Three bristle tufts must sweep the floor beside a robot and give way to chair legs and cables. The part that holds them is moulded onto a rigid nylon disc, 19 mm across and 2.4 mm thick, whose middle lies 7.2 mm above the floor on the upright turning axis. The disc has six 3 mm notches in its rim and a 10.4 mm boss on top. The robot's underside is 10 mm above the floor. Each tuft is 2.3 mm thick at its root, and its tip should run at a radius of 63 mm, pressed onto the floor. The brush turns at 196 rpm and a jam gives 0.15 N·m in all. With one set per robot, 300,000 are made a year.

TPU bends round obstacles and springs back, and it can be injected over disc and tufts in one shot, which saves gluing three tufts.

A ring 24 mm across and 4 mm high wraps the disc's edge. It lies 0.8 mm thick over both faces, fills the notches so that it can't slip round, and stays 0.8 mm under the robot.

The arms slope down 12 degrees. A straight tuft would then be 7.2 − 53 × tan 12° = −4 mm at its tip, so the floor bends it and keeps it pressed down. The arms end at a radius of 28 mm, still about 3.5 mm up at their centre, and leave the rest to the bristles.

Each arm is 4 mm wide and 2.6 mm high, and swells to 4.4 mm round for a tuft seat 5 mm deep. If one arm takes the whole jam, that is 0.15 / 0.028 = 5.4 N at its tip, or about 13 MPa at the root, and it bends out of the way.

CAD program (CadQuery, mm):

```python
"""Side brush arms. Three soft arms, moulded over the hub and the tufts. They slope so that a straight tuft would end 4 under the floor."""

import cadquery as cq

SIDE_ARMS = 3
SIDE_ARM_Z, SIDE_ARM, SIDE_DROOP, TUFT_SEAT, TUFT_DEPTH = 7.2, 18, 12, 2.3, 5

# The rim of the rigid core; the notches in it key the soft arms.
hub_rim = (
    cq.Workplane("XY", origin=(0, 0, SIDE_ARM_Z - 1.2))
    .circle(19 / 2)
    .extrude(2.4)
    .cut(
        cq.Workplane("XY", origin=(0, 0, SIDE_ARM_Z - 1.2))
        .polarArray(9.5, 30, 360, 6)
        .circle(3 / 2)
        .extrude(2.4)
    )
)

# x runs along an arm, from its root
arm = (
    cq.Workplane("YZ")
    .rect(4, 2.6)
    .extrude(SIDE_ARM - 6)
    .edges("|X")
    .fillet(0.6)
    .union(cq.Workplane("YZ", origin=(SIDE_ARM - 7, 0, 0)).circle(4.4 / 2).extrude(7))
    .cut(
        cq.Workplane("YZ", origin=(SIDE_ARM - TUFT_DEPTH, 0, 0))
        .circle(TUFT_SEAT / 2)
        .extrude(TUFT_DEPTH + 1)
    )
    .rotate((0, 0, 0), (0, 1, 0), SIDE_DROOP)
    .translate((10, 0, SIDE_ARM_Z))
)

# The ring around the hub; its seam lies at the rear.
result = (
    cq.Workplane("XZ")
    .polyline([
        (7.2, SIDE_ARM_Z - 2),
        (11.4, SIDE_ARM_Z - 2),
        (12, SIDE_ARM_Z),
        (11.4, SIDE_ARM_Z + 2),
        (7.2, SIDE_ARM_Z + 2),
    ])
    .close()
    .revolve(360, (0, 0, 0), (0, 1, 0))
    .rotate((0, 0, 0), (0, 0, 1), -90)
)
for a in range(0, 360, 360 // SIDE_ARMS):
    result = result.union(arm.rotate((0, 0, 0), (0, 0, 1), a))
result = result.cut(hub_rim)
```
